Each axis of the camera turns through a worm wheel, two per camera, 200,000 a year. It has to run quietly, and it slips on its shaft when a hand forces the head, at about 150 N mm.

The worm is steel, greased, with one right-hand start, module 0.5, 20° pressure angle and 6.5 mm pitch diameter. Its axis crosses 15.25 mm from the shaft's. One turn of the worm moves the wheel by 1/48 turn. A spring keeps the mesh closed.

Datum along the 9.99 mm shaft: the face of the friction plate above, radii 7 to 9.4, which has a recess of radius 7, 1.5 mm deep. The worm's axis is 2.5 mm below this face. A circlip's upper face is 4.4 mm below it. Between wheel and circlip go a wave spring, 2.2 mm high when it gives its 50 N, and two shims 16 mm across and 0.3 mm thick.

Acetal runs quietly on greased steel. With 48 teeth of module 0.5 the pitch diameter is 24 mm, which suits the given centre distance: (24 + 6.5)/2 = 15.25 mm. The teeth are right-hand helical at the worm's lead angle, atan(0.5/6.5) = 4.4°, and 4 mm wide, centred on the worm. They are not thinned for backlash, since the spring closes the mesh.

At slip the mesh carries 150/12 = 12.5 N, so the clutch gives way long before the teeth.

The stack fixes the web: 4.4 - 2.2 - 2 x 0.3 = 1.6 mm. The underside is recessed to radius 9.2 for the shims. On top, a flat ring stands 0.5 mm above the rim, so only it rubs on the plate. The hub rises 1.3 mm into the plate's recess and lengthens the 10.1 mm bore, which steadies the wheel.

The blank is moulded and the teeth are hobbed on the bore, because a helical wheel would need a mould that turns it out.

CAD program (CadQuery, mm):

```python
"""Worm wheel, about the shaft's axis z; z = 0 lies 7.3 mm above the friction plate's face."""

import math
import cadquery as cq

MODULE, TEETH, PRESSURE_ANGLE = 0.5, 48, 20
WORM_PITCH_D = 6.5
WORM_Z = -9.8
LEAD = math.pi * MODULE
WHEEL_TOP = -7.3
WHEEL_W = 4
WHEEL_BORE = 10.1
WHEEL_HUB = 1.3
WEB = 1.6


def turned(*profile):
    """A profile of (radius, z) corners revolved about z."""
    return cq.Workplane("XZ").polyline(profile).close().revolve(360, (0, 0, 0), (0, 1, 0))


WHEEL_LEAD = math.pi * TEETH * WORM_PITCH_D  # of its helix


def wheel_blank(rim):
    low, high = WORM_Z - WHEEL_W / 2, WORM_Z + WHEEL_W / 2
    bore, hub, web = WHEEL_BORE / 2, WHEEL_TOP + WHEEL_HUB, WHEEL_TOP - WEB
    return turned((bore, web), (9.2, web), (9.3, low), (rim, low), (rim, high), (11, high), (11, WHEEL_TOP), (6.5, WHEEL_TOP), (6.5, hub), (bore, hub))


pitch, angle, twist = MODULE * TEETH / 2, math.radians(PRESSURE_ANGLE), 360 * WHEEL_W / WHEEL_LEAD
root, involute = pitch - 1.25 * MODULE, lambda a: math.tan(a) - a
tip = pitch + MODULE
half = lambda r: LEAD / (4 * pitch) + involute(angle) - involute(math.acos(pitch * math.cos(angle) / r))
polar = lambda r, a: (r * math.cos(a), r * math.sin(a))

teeth = cq.Workplane("XY").moveTo(*polar(root, -half(root)))
for i in range(TEETH):
    mid, step = 2 * math.pi * i / TEETH, 2 * math.pi / TEETH
    teeth = (
        teeth.threePointArc(polar(pitch, mid - half(pitch)), polar(tip, mid - half(tip)))
        .lineTo(*polar(tip, mid + half(tip)))
        .threePointArc(polar(pitch, mid + half(pitch)), polar(root, mid + half(root)))
        .threePointArc(polar(root, mid + step / 2), polar(root, mid + step - half(root)))
    )
outline = teeth.close().val()

sections = [
    outline.moved(cq.Location((0, 0, WORM_Z + side * WHEEL_W / 2), (0, 0, 1), side * twist / 2))
    for side in (-1, 1)
]
inside = cq.Workplane("XY", origin=(0, 0, WORM_Z)).circle(root - 1.5).extrude(WHEEL_W, both=True)
wheel = (
    cq.Workplane(obj=cq.Solid.makeLoft(sections, True))
    .cut(inside)
    .union(wheel_blank(root - 0.2))
)

result = wheel
```
